- Carries the rear pair of legs of a small belt conveyor, beside a welded frame.
- It starts from the inner face of a frame rail, a 40 mm square tube whose top is 680 above the floor. Nothing is there to hold the far end.
- Measured from that face, the two legs stand at 44.5 to 50.5 and at 205.5 to 211.5. Each is a plate 6 thick and 36 wide, and stands on top at the height of 680.
- Load: 300 N, the whole conveyor taken on this pair.
- Wiped with disinfectant.
- Twelve a year.

With one end free this is a cantilever, and the outer leg sets its length: it ends at 211.5, so 220 mm of tube leaves 8.5 mm for the weld.

I use the rail's own section, 304 square tube 40 × 40 × 3. Top and bottom then run level with the rail, and the 36 mm legs fit on its width.

With 150 N on each leg, the moment at the root is 150 × (47.5 + 208.5) = 38,400 N mm. On a section modulus of about 4,860 mm³ that is 8 MPa, and the tip sinks by a few hundredths of a millimetre.

The tube is sawn square and needs no holes, because root and legs are welded.

A free end that is only sawn is an open tube, 34 mm square inside, with a raw edge. Disinfectant and dirt get in where no cloth reaches, and the edge can cut the hand that wipes it. So a 304 plate 40 × 40 × 3 closes that end, its corners rounded to 4 mm and its outer edge broken by 0.3 mm. It is welded on all round and ground smooth, and the stub ends 223 mm from the rail.

The model, in CadQuery:

```python
"""Stub rail, along X. The origin is the middle of the tube, and Z points down: the frame rail's face lies at x = -110, and the top, 680 above the floor, at z = -20."""

import cadquery as cq

TUBE, TUBE_WALL, TUBE_R = 40, 3, 4
RAIL_STUB = 220
END_PLATE_T = 3
EDGE_BREAK = 0.3  # on the plate's outer edge, which a hand meets

length = RAIL_STUB

tube = (
    cq.Workplane("YZ", origin=(-length / 2, 0, 0))
    .rect(TUBE, TUBE)
    .extrude(length + END_PLATE_T)  # the plate closes the free end; welded all round and ground smooth
    .edges("|X")
    .fillet(TUBE_R)
    .faces(">X")
    .edges()
    .chamfer(EDGE_BREAK)
)

bore = (
    cq.Workplane("YZ", origin=(-length / 2, 0, 0))
    .rect(TUBE - 2 * TUBE_WALL, TUBE - 2 * TUBE_WALL)
    .extrude(length)
    .edges("|X")
    .fillet(TUBE_R - TUBE_WALL)
)

result = tube.cut(bore)
```
